Each hinge of a robot's folding column has a drive on one side. On the other, a short axle joins an outer cheek to a ball bearing in the inner plate.

Depths run inward from the cheek's outer face:
- The cheek is aluminium, 12 mm thick, with a 28 mm bore and three M5 threads on a 42 mm circle.
- The bearing, 25 x 37 x 7 mm, is pressed into the inner plate and lies from 20 to 27 mm.
- Outside the cheek, 14 mm is free, over a diameter of 80 mm.

The axle goes in last, from outside, when both plates are in place. It carries 2,100 N across its axis while the hinge swings slowly. The yearly need is 150.

Because the axle goes in last, every diameter shrinks inward: a 56 mm flange, a 28 mm spigot and a 25 mm journal. It is a plain lathe part. C45 steel gives the bearing a harder journal than aluminium would.

The spigot fills the cheek's bore and takes the load, so the three M5 screws only hold the 5 mm flange down. Its shoulder ends 20 mm in, at the bearing's face, and the journal runs 8 mm on. The journal is 0.02 mm under size, as the bearing is already tight in its plate and the axle must slide in by hand.

The load acts 11.5 mm beyond the cheek: 24 Nm on 1,925 mm³ is 13 MPa, even with the 16 mm bore that saves weight.

CAD program (FreeCAD, mm):

```python
"""Stub axle. Its flange bears on z = 0, and its journal points down."""

import math
import FreeCAD as App
import Part
from FreeCAD import Vector


def polar(r, angle):
    return r * math.cos(math.radians(angle)), r * math.sin(math.radians(angle))


def circle_of(r, count, start=30):
    return [polar(r, start + 360 * k / count) for k in range(count)]


LEAD_IN = 0.5  # on seats and spigots
THREADS = {2: (0.4, 2.4, 3.8, 4.4, 1.5), 2.5: (0.45, 2.9, 4.5, 5, 2), 3: (0.5, 3.4, 5.5, 6, 2.5), 4: (0.7, 4.5, 7, 7.6, 3), 5: (0.8, 5.5, 8.5, 9.4, 4), 6: (1, 6.6, 10, 11, 5), 8: (1.25, 9, 13, 14, 6)}
BEARINGS = {"6802": (15, 24, 5), "6804": (20, 32, 7), "6805": (25, 37, 7), "6807": (35, 47, 7), "MR128": (8, 12, 3.5), "6701": (12, 18, 4), "6702": (15, 21, 4), "6704": (20, 27, 4)}  # bore, outside, width
SLIP = 0.03
NOSE = 8  # the output stands so far proud of the plate that carries the module
SEAT = 12  # that plate's thickness
Z_SEAT = -NOSE - SEAT
OUTPUT_X = 76
PLATE_X = OUTPUT_X + Z_SEAT  # inner faces of the plates inside a barrel
STUB_D = 28
STUB_FLANGE = (56, 5)


def clearance(d, z, points, depth):
    """Clearance holes for screws of this thread."""
    hole = THREADS[d][1] / 2
    return [Part.makeCylinder(hole, depth, Vector(x, y, z - depth)) for x, y in points]


def revolved(*profile):
    """The body of a half section (radius, z) about Z."""
    points = [Vector(x, 0, z) for x, z in profile]
    half = Part.Face(Part.makePolygon(points + points[:1]))
    return half.revolve(Vector(0, 0, 0), Vector(0, 0, 1), 360)


(flange, t), r, journal, shoulder, c = STUB_FLANGE, (STUB_D - SLIP) / 2, BEARINGS["6805"][0] / 2 - 0.01, PLATE_X - OUTPUT_X, LEAD_IN
stub = revolved((8, t), (flange / 2 - c, t), (flange / 2, t - c), (flange / 2, 0), (r, 0), (r, shoulder + c), (r - c, shoulder), (journal, shoulder), (journal, shoulder - 8 + c), (journal - c, shoulder - 8), (8, shoulder - 8))
stub = stub.cut(clearance(5, t, circle_of(21, 3, 0), t))

result = stub
Part.show(result)
```
